Design the moving plunger of a normally closed flux valve. It slides 0.07 mm in a 2.0 mm guide bore, up to 20 times a second. Heights start at the fixed core's 1.5 mm stop land, 0.05 mm above its outer face.

- **Seat:** its 0.7 mm land is at 6.96 and widens to 1.0 mm at 7.21, where a flat face begins.
- **Seal:** an EPDM disc, 1.4 × 0.25 mm, carried by the plunger; the land sinks in 0.01 mm.
- **Spring:** 0.7 mm outside, standing on the core; 0.21 N at 2.97 mm long.
- **Liquid:** isopropanol with weak acids must pass from the core's 0.5 mm bore to the seat through well over 0.094 mm².

At 8 bar, pressure adds 0.31 N, so the pull must beat 0.52 N. The coil brings about 1.35 T to its lower end. It must not stick when current stops. 10 to 60 °C; 3,000 a year.

Pull comes from the flat area facing the core, so the plunger keeps as much iron there as the spring allows. It is 430 stainless, which carries flux and tolerates the liquid, turned and ground to 1.96 mm for 0.02 mm of play a side.

The spring pocket is only 0.8 mm wide. With a 0.1 mm edge chamfer, 1.93 mm² of face remains, and 1.35 T pulls with 1.35² × 1.93 / (2 × 1.257) = 1.4 N, an estimate still to be tested.  The pocket is 2.9 mm deep, which sets the spring's 2.97 mm when shut.

Liquid passes through a 0.5 mm hole and a 0.4 mm cross hole to two flats, 1.7 mm apart. They leave 0.21 mm² in the guide and start 3.2 mm up, away from the pole. 

The seal is bonded under a swaged 0.1 mm lip, whose 1.2 mm mouth clears the seat. A hard, non-magnetic coat helps prevent sticking.

The part in FreeCAD (millimetres):

```python
"""Armature. Liquid passes through the spring pocket, out of the cross hole and along the two flats.

z = 0 is the face toward the core, 0.07 above the core's stop land when the valve is shut; the seal is at the top.
"""

import FreeCAD as App
import Part
from FreeCAD import Vector

LEAD_IN = 0.1
LIP_T = 0.1
CORE_BORE = 0.5
ARMATURE_D, ARMATURE_L, ARMATURE_AF = 1.96, 7, 1.7
POCKET_D, POCKET_DEPTH, FEED_DEPTH = 0.8, 2.9, 4.3  # a slim pocket leaves the iron for the pull
FLOW_FLATS_FROM, CROSS_D, FLOW_HOLE_AT = 3.2, 0.4, 3.8
SEAL_D, SEAL_T = 1.4, 0.25  # so thin that 80 C and 3% of swell take only 0.02 of the lift
SEAL_LIP_D, SEAL_MOUTH = 1.6, 1.2


def rims(part, d, *heights):
    """The round edges of diameter d at these heights."""
    return [edge for edge in part.Edges
            if isinstance(edge.Curve, Part.Circle) and abs(edge.Curve.Radius - d / 2) < 1e-4
            and any(abs(edge.Curve.Center.z - z) < 1e-4 for z in heights)]


def lip(z, d, pocket, mouth, swaged):
    """The rim round a pocket, from z upward: swaged in to its mouth, or upright as turned."""
    height = LIP_T if swaged else LIP_T * (d ** 2 - mouth ** 2) / (d ** 2 - pocket ** 2)
    rim = Part.makeCylinder(d / 2, height, Vector(0, 0, z))
    return rim.cut(Part.makeCylinder((mouth if swaged else pocket) / 2, height, Vector(0, 0, z)))


swaged = True

lip_from = ARMATURE_L - LIP_T
armature = Part.makeCylinder(ARMATURE_D / 2, lip_from)
armature = armature.makeChamfer(LEAD_IN, rims(armature, ARMATURE_D, 0))
armature = armature.makeChamfer((ARMATURE_D - SEAL_LIP_D) / 2, rims(armature, ARMATURE_D, lip_from))
for x in (ARMATURE_AF / 2, -ARMATURE_AF / 2 - ARMATURE_D):
    armature = armature.cut(Part.makeBox(ARMATURE_D, 2 * ARMATURE_D, ARMATURE_L,
                                         Vector(x, -ARMATURE_D, FLOW_FLATS_FROM)))
armature = armature.cut(Part.makeCylinder(POCKET_D / 2, POCKET_DEPTH))
armature = armature.cut(Part.makeCylinder(CORE_BORE / 2, FEED_DEPTH))
armature = armature.cut(Part.makeCylinder(CROSS_D / 2, 2 * ARMATURE_D,
                                          Vector(-ARMATURE_D, 0, FLOW_HOLE_AT), Vector(1, 0, 0)))
armature = armature.cut(Part.makeCylinder(SEAL_D / 2, SEAL_T, Vector(0, 0, lip_from - SEAL_T)))
armature = armature.fuse(lip(lip_from, SEAL_LIP_D, SEAL_D, SEAL_MOUTH, swaged))

result = armature.removeSplitter()
Part.show(result)
```
